This lever of a hand-held tile nipper holds the pivot rivet fast while the opposing lever swings 25° on it; from the pivot axis, x runs to the jaw, y from the closing line to the jaw's back, and z into this lever from the joint face. It grips a 5.5 mm knurled stem whose 10 mm tail head is spun over its outer face, and carries a 16 × 5 × 3 mm carbide tip (edge at x 22, y 1, z −15 to 1), a spring coil of 7.0 mm bore at x −41 and a soft sleeve from x −51 back; the opposing plate sweeps 9.9 mm out at 36° from x, its 3 mm high rib must stop on this lever in a plane 11.2 mm out at 150°, and its spring post must stop at y 0. We need 60,000 a year for wet, dusty work, each taking 300 N at x −140 and 1,909 N at the edge.

The edge is centred at z −7, across the joint face, so the bite twists this lever as well as bending it. I make the plate 9.5 mm thick at the pivot. Its middle is then 11.75 mm from the bite, and the twist is 1,909 × 11.75 = 22.4 N·m.

C45, drop-forged and hardened, gives the strength and lets the jaw grow out of a slim shank. The forging has 5° draft and 1 mm of stock on the joint face.

The jaw's shoulder stands 15 mm out at 36°. Its 5 mm root cove starts 10 mm out, just clear of the 9.9 mm sweep. A flat milled 3.6 mm deep takes the 3 mm rib at full opening.

The spring post is 7.2 mm at its root, so the 7.0 mm coil grips it. It tapers so that the free coils can slide off without catching, and its end is milled at y 0 as the closing stop. The tip sits in an open step whose floor takes the bite in compression.

The model, in FreeCAD:

```python
"""Back lever."""

import FreeCAD as App
import Part
from FreeCAD import Vector
from math import copysign, cos, degrees, radians, sin, tan

SWING = 25  # from closed to open
SHANK_Z, PLATE = 4.5, 6  # from the lap to the outer face at the grip, and across the lap to where the jaw starts to flare
DRAFT = 5
EDGE_R, BLEND_R = 0.8, 1.5
STOCK = 1  # left by the dies on the faces that are milled
RIM_X, NOSE_X, JAW_Y = -51, 22.5, 22
NOSE_R, NOSE_Y = 2, JAW_Y + 0.1
FORGED_NOSE_X = NOSE_X + 2 * STOCK
FAR, WIDE = FORGED_NOSE_X + 5, JAW_Y + 5  # cuts run out to here
SHANK_INSIDE, CROTCH = (-60, -8.4, 0), (-11.2, -0.8, 13)  # x, y, radius
OUTLINE = [(-60, -17.9, 0), (7.6, -12.2, 15.5), (7.6, 10.6, 5), (15.5, 10.6, 3.5), (18, 1, 2.5), (FAR, 1, 0),
           (FAR, JAW_Y, 0), (-3, JAW_Y, 16), CROTCH, SHANK_INSIDE]
RAMP_X, LAP_X, RAMP_R = -38, -24, 5
JAW_X, JAW_RUN, JAW_Z, JAW_R = 11.5, 6, 15, 9.5
BACK_PLATE, BOSS_X, BOSS_RUN = 9.5, -10.5, 4  # the back lever is thicker at the rivet, since its jaw reaches across the lap and twists it
CRANK_X, CRANK_RUN, CRANK_R = 9, 7, 3  # the back lever's outer face steps in behind its jaw
SHOULDER_ANGLE, SHOULDER_AT = 36, 15  # the lap's end toward the jaw, which stands clear of the other lever
SHOULDER_R, ROOT_R = 5, 0.5  # a wide cove under the shoulder, where the neck is most stressed, and the other milled roots
STOP_ANGLE, STOP_AT, STOP_BREAK = 5, 11.2, 0.6  # both faces, from the rivet, and the chamfer that clears the rib's root
STOP_Y, STOP_L, STOP_DEPTH = 10.5, 14, 3.6  # the flat's middle, and the length and depth of its cut
POST_X, POST_D, POST_END_D, POST_H, POST_R = -41, 7.2, 5.5, 6.2, 2.5  # as forged: tapered, and rounded so that a coil slides off the end
SHANK = Vector(*CROTCH[:2]) - Vector(*SHANK_INSIDE[:2])
POST = App.Placement(Vector(*CROTCH[:2]) + SHANK * ((POST_X - CROTCH[0]) / SHANK.x), App.Rotation(Vector(1, 0, 0), SHANK))
HANDLE = [(-65, -14.1, 8.9, 8.2, 1.9), (-79, -16, 8.5, 8, 2.3), (-93, -17.6, 8.4, 7.9, 2.6), (-107, -17.5, 8.4, 7.8, 2.7),
          (-121, -15.7, 8.2, 7.8, 2.8), (-135, -13.8, 7.9, 7.8, 2.9), (-149, -13.6, 7.8, 7.8, 3), (-163, -15.5, 7.8, 7.8, 3.1)]
HANDLE_END = [(-165, -15.8, 7, 7, 2.9), (-167, -15.6, 4.6, 4.6, 1.9), (-168.3, -15.3, 2, 2, 0.8)]
GAP = 2  # between the edges when closed
TIP_T, TIP_H, TIP_L = 3, 5, JAW_Z + STOCK
BACK_BEVEL = (0.5, 1.5)
BRAZE = 0.05
EDGE_X, EDGE_Y = NOSE_X - BACK_BEVEL[0], GAP / 2
SEAT_X, SEAT_Y = NOSE_X - TIP_T - BRAZE, EDGE_Y + TIP_H + BRAZE
BEVEL_Y = SEAT_Y + 1  # the tip's 45 degree bevel runs on through the steel to here
BEVEL_X = EDGE_X - (BEVEL_Y - EDGE_Y)
TAIL_D = 5.5
SINK = 0.2

XY = App.Placement()
XZ = App.Placement(Vector(), App.Rotation(Vector(1, 0, 0), 90))


def directions(corners, i):
    """The directions from a corner back to the last one and ahead to the next."""
    corner = Vector(*corners[i][:2])
    back = (Vector(*corners[i - 1][:2]) - corner).normalize()
    ahead = (Vector(*corners[(i + 1) % len(corners)][:2]) - corner).normalize()
    return back, ahead


def rounded(plane, corners):
    """A closed outline on a plane, with the corners (x, y, radius)."""
    bends = []
    for i, (x, y, radius) in enumerate(corners):
        corner = start = middle = end = Vector(x, y, 0)
        if radius:
            back, ahead = directions(corners, i)
            half = back.getAngle(ahead) / 2
            start = corner + back * (radius / tan(half))
            middle = corner + (back + ahead).normalize() * (radius / sin(half) - radius)
            end = corner + ahead * (radius / tan(half))
        bends.append([plane.multVec(point) for point in (start, middle, end)])
    edges = []
    for i, (start, middle, end) in enumerate(bends):
        if corners[i][2]:
            edges.append(Part.Arc(start, middle, end).toShape())
        edges.append(Part.LineSegment(end, bends[(i + 1) % len(bends)][0]).toShape())
    return Part.Wire(edges)


def prism(plane, corners, reach):
    """A rounded outline extruded both ways from its plane."""
    way = plane.Rotation.multVec(Vector(0, 0, reach))
    return Part.Face(rounded(plane, corners)).translated(way * -1).extrude(way * 2)


def drawn_in(corners, inset):
    """The corners of a counterclockwise outline, moved inward."""
    moved = []
    for i, (x, y, radius) in enumerate(corners):
        back, ahead = directions(corners, i)
        turn = ahead.cross(back).z
        corner = Vector(x, y, 0) + (back + ahead) * (inset / turn)
        moved.append((corner.x, corner.y, radius - copysign(inset, turn) if radius else 0))
    return moved


def drafted(corners, height, draft):
    """A solid with flat and conical walls, drafted both ways from its outline at the parting."""
    parting = rounded(XY, corners)
    small = drawn_in(corners, height * tan(radians(draft)))
    faces = []
    for z in (-height, height):
        rim = rounded(App.Placement(Vector(0, 0, z), App.Rotation()), small)
        faces.append(Part.Face(rim))
        for outer, inner in zip(parting.Edges, rim.Edges):
            first, last = outer.ParameterRange
            a, b = outer.valueAt(first), outer.valueAt(last)
            d, c = [inner.valueAt(parameter) for parameter in inner.ParameterRange]
            if isinstance(outer.Curve, Part.Circle):
                side = Part.LineSegment(a, d).toShape()
                faces.append(side.revolve(outer.Curve.Center, outer.Curve.Axis, degrees(last - first)))
            else:
                faces.append(Part.Face(Part.makePolygon([a, b, c, d, a])))
    shell = Part.makeShell(faces)
    shell.sewShape()
    return Part.makeSolid(shell)


def section(x, y, width, thick, radius, draft):
    """A rounded section across the handle, drafted both ways from the parting."""
    side, z = width / 2, thick / 2
    top = side - z * tan(radians(draft))
    corners = [(side, 0, 0), (top, z, radius), (-top, z, radius), (-side, 0, 0), (-top, -z, radius), (top, -z, radius)]
    across = App.Rotation(Vector(0, 1, 0), Vector(0, 0, 1), Vector(1, 0, 0), "XYZ")
    return rounded(App.Placement(Vector(x, y, 0), across), corners)


def midpoint(edge):
    """The point halfway along an edge."""
    return edge.valueAt(edge.getParameterByLength(edge.Length / 2))


def is_crease(edge, part):
    """Whether an edge of a part is sharp. Its parting line is not."""
    point = midpoint(edge)
    normals = [face.normalAt(*face.Surface.parameter(point)) for face in part.ancestorsOfType(edge, Part.Face)]
    return normals[0].getAngle(normals[-1]) > radians(3 * DRAFT)


def wall(angle, distance):
    """A plane across an upright wall: its x runs up the wall, its y away from the rivet."""
    normal = Vector(cos(radians(angle)), sin(radians(angle)), 0)
    return App.Placement(normal * distance, App.Rotation(Vector(0, 0, 1), normal, Vector(-normal.y, normal.x, 0), "XYZ"))


def make_forging():
    """The lever as forged. Its jaw stands out across the lap."""
    jaw = [(JAW_X, -PLATE, BLEND_R), (JAW_X + JAW_RUN, -JAW_Z, 0), (FORGED_NOSE_X, -JAW_Z, 0)]
    # past the ramp, all that hangs below the lap is milled off
    lap = [(LAP_X + 10, -PLATE, CRANK_R), (LAP_X + 2, -STOCK, CRANK_R), (LAP_X, -STOCK, RAMP_R), (RAMP_X, -SHANK_Z, RAMP_R)]
    boss = [(RIM_X, -SHANK_Z, 0), (RIM_X, SHANK_Z, 0), (BOSS_X, SHANK_Z, RAMP_R), (BOSS_X + BOSS_RUN, BACK_PLATE, CRANK_R)]
    crank = [(CRANK_X, BACK_PLATE, CRANK_R), (CRANK_X + CRANK_RUN, STOCK, CRANK_R), (FORGED_NOSE_X, STOCK, 0)]
    side_view = boss + crank + jaw[::-1] + lap

    # Head and shank: the drafted outline, cut to the side view
    lever = drafted(OUTLINE, JAW_Z + STOCK, DRAFT).common(prism(XZ, side_view, WIDE))

    # The jaw's rounded back, and the die's corner radii
    jaw_face = min(lever.Faces, key=lambda face: face.CenterOfMass.z)
    lever = lever.makeFillet(JAW_R, [max(jaw_face.Edges, key=lambda edge: edge.CenterOfMass.y)])
    creases = [edge for edge in lever.Edges
               if RIM_X + 1 < midpoint(edge).x < FORGED_NOSE_X - 1 and is_crease(edge, lever)]
    lever = lever.makeFillet(EDGE_R, creases)

    # Handle and spring post
    for rows in (HANDLE, HANDLE_END):
        end = min(lever.Faces, key=lambda face: face.CenterOfMass.x).OuterWire
        lever = lever.fuse(Part.makeLoft([end, *[section(*row, DRAFT) for row in rows]], True, False, False, 8))
    post = [(0, -1, 0), (POST_D / 2, -1, 0), (POST_D / 2, 0, 0), (POST_END_D / 2, POST_H - POST_D / 2 * tan(radians(DRAFT)), POST_R), (0, POST_H, 0)]
    return lever.fuse(Part.Face(rounded(POST, post)).revolve(POST.Base, POST.Rotation.multVec(Vector(0, 1, 0)), 360))


plate = BACK_PLATE
hole = TAIL_D

# The milled lap, from the handle's end to the shoulder
angle = radians(SHOULDER_ANGLE)
shoulder = [((SHOULDER_AT - y * sin(angle)) / cos(angle), y) for y in (WIDE, -JAW_Y)]
corners = [(LAP_X, -JAW_Y), (LAP_X, WIDE), *shoulder, (LAP_X, -JAW_Y)]
lap = Part.Face(Part.makePolygon([Vector(x, y, 0) for x, y in corners])).extrude(Vector(0, 0, -JAW_Z))
top = max(lap.Faces, key=lambda face: face.CenterOfMass.z)
lap = lap.makeFillet(SHOULDER_R, [max(top.Edges, key=lambda edge: edge.CenterOfMass.x)])
top = max(lap.Faces, key=lambda face: face.CenterOfMass.z)
lap = lap.makeFillet(ROOT_R, [min(top.Edges, key=lambda edge: edge.CenterOfMass.x)])
lever = make_forging().cut(lap)

# The flat of the opening stop
flat = [(-STOCK, -STOP_BREAK - STOCK, 0), (STOP_BREAK, 0, 0), (STOP_DEPTH, 0, ROOT_R), (STOP_DEPTH, STOCK, 0), (-STOCK, STOCK, 0)]
stop = wall(180 - STOP_ANGLE - SWING, STOP_AT).multiply(App.Placement(Vector(0, 0, -STOP_Y), App.Rotation()))
lever = lever.cut(prism(stop, flat, STOP_L / 2))

# The rivet's hole, countersunk at both ends
profile = [(0, -SINK), (hole / 2 + 2 * SINK, -SINK), (hole / 2, SINK),
           (hole / 2, plate - SINK), (hole / 2 + 2 * SINK, plate + SINK), (0, plate + SINK), (0, -SINK)]
rivet = Part.Face(Part.makePolygon([Vector(x, 0, z) for x, z in profile])).revolve(Vector(0, 0, 0), Vector(0, 0, 1), 360)
lever = lever.cut(rivet)

# The post's end, and the nose with the tip's seat
lever = lever.cut(Part.makeBox(2 * POST_D, 2 * STOCK, 2 * TIP_L, Vector(POST_X - POST_D, 0, -TIP_L)))
nose = [(BEVEL_X, 0, 0), (FAR, 0, 0), (FAR, FAR, 0), (JAW_X, FAR, 0), (JAW_X, NOSE_Y, 0), (NOSE_X, NOSE_Y, NOSE_R),
        (NOSE_X, SEAT_Y, 0), (SEAT_X, SEAT_Y, ROOT_R), (SEAT_X, EDGE_Y + EDGE_X - SEAT_X, 0), (BEVEL_X, BEVEL_Y, 0)]
lever = lever.cut(prism(XY, nose, TIP_L))

result = lever
Part.show(result)
```
